The top of a steel mast has to receive a removable head frame and put it back in the same place each time. One is needed a year.
- Below: 100 mm square tube, 4 mm wall, welded on centrally.
- Above: a flange 250 mm square and 12 mm thick, with eight 14 mm holes at 90 mm pitch (a 3 x 3 grid without its middle) and two 10.3 mm dowel holes at (45, 105) and (-45, -105) from the mast's axis.
- The underside can't be reached once the neck is closed round the mast.
- Two small socket tabs hang underneath, each on two M4 screws at x = ±113, y = -33 and -57.
- Load: 200 kg, with its centre up to 150 mm in front of the axis.
- A face 840 mm from the axis may stray 1.5 mm at most.

Nobody can hold a nut under this joint, so the plate itself is the nut: 15 mm of S235 with eight M12 threads. All of them lie outside the tube, clear of its weld.

The head's centre lies 25 mm beyond the flange's front edge, so it tips with 200 × 9.81 × 0.025 = 49 N m. The rear row has a 215 mm lever, so its three bolts share only about 230 N.

Bolts in 14 mm holes don't locate anything. Two 10 mm dowels do, pressed into holes reamed 0.03 mm under size and 228 mm apart. Their 0.15 mm of play each way turns the head by 0.15/114, which is 1.1 mm at the face. The plate is laser cut to 250 mm square with a 50 mm bore, then tapped and reamed. Four M4 threads take the tabs.

The model, in build123d:

```python
"""Mast flange."""

import math
from build123d import *

FLANGE_W = 250
MAST_FLANGE_T = 15
FLANGE_BORE = 50
FLANGE_PITCH = 90
DOWELS = [(45, 105), (-45, -105)]
DOWEL_D = 10
DOWEL_PRESS = 0.03
PLUG_AT = (170, -45)
TAB_SCREWS = [(-57, 12), (-57, -12)]


def sin(a):
    return math.sin(math.radians(a))


def tan(a):
    return math.tan(math.radians(a))


def rounded(corners):
    """A flat face through corners (x, y, radius)."""
    points, edges = [Vector(c[0], c[1]) for c in corners], []
    arcs = [bend(points[i - 1], p, points[(i + 1) % len(points)], corners[i][2]) for i, p in enumerate(points)]
    for before, arc in zip(arcs[-1:] + arcs, arcs):
        edges.append(Edge.make_line(before[-1], arc[0]))
        if len(arc) == 3:
            edges.append(Edge.make_three_point_arc(*arc))
    face = Face(Wire(edges))
    return face if face.normal_at().Z > 0 else -face


def bend(a, b, c, radius):
    """Start, middle and end of the arc that rounds the corner b."""
    u, w = (a - b).normalized(), (c - b).normalized()
    half = u.get_angle(w) / 2
    return [b + u * (radius / tan(half)), b + (u + w).normalized() * (radius / sin(half) - radius), b + w * (radius / tan(half))] if radius else [b]


def both(half):
    """A symmetric outline from its right half."""
    return half + [(-c[0], *c[1:]) for c in half[::-1] if c[0]]


def pierced(outline, *openings):
    """A flat face less its openings: each a diameter or a shape, and its places."""
    with BuildSketch() as sketch:
        add(outline)
        for shape, places in openings:
            with Locations(*places):
                add(shape, mode=Mode.SUBTRACT) if isinstance(shape, Face) else Circle(shape / 2, mode=Mode.SUBTRACT)
    return sketch.face()


def rectangle(width, height, radius=0, at=(0, 0)):
    return rounded([(at[0] + x * width / 2, at[1] + y * height / 2, radius) for x, y in ((1, -1), (1, 1), (-1, 1), (-1, -1))])


def folded(thickness, base, folds=()):
    """Sheet from its flat base and its folds: (middle of the edge, way outward, angle, width, flange). The inside radius is one thickness."""
    with BuildPart() as part:
        extrude(base, thickness, dir=(0, 0, 1))
        for at, way, angle, width, flange in folds:
            axis = Axis((0, 0, 2 * thickness if angle > 0 else -thickness), (math.copysign(1, angle), 0, 0))
            with Locations(Location(at, way - 90)):
                add(Solid.revolve(Plane.XZ * rectangle(width, thickness, at=(0, thickness / 2)), abs(angle), axis))
                add(Solid.extrude(flange, (0, 0, thickness)).rotate(axis, abs(angle)))
    return part.part


FLANGE_BOLTS = [(x * FLANGE_PITCH, y * FLANGE_PITCH) for x in (-1, 0, 1) for y in (-1, 0, 1) if x or y]


def flange_blank(thickness, bolt, dowel, *more):
    return thickness, pierced(rectangle(FLANGE_W, FLANGE_W, 15), (FLANGE_BORE, [(0, 0)]), (bolt, FLANGE_BOLTS), (dowel, DOWELS), *more)


def mast_flange_blank():
    return flange_blank(MAST_FLANGE_T, 12, DOWEL_D - DOWEL_PRESS, (4, both([(PLUG_AT[0] + x, PLUG_AT[1] + y) for x, y in TAB_SCREWS])))


result = folded(*mast_flange_blank())
```
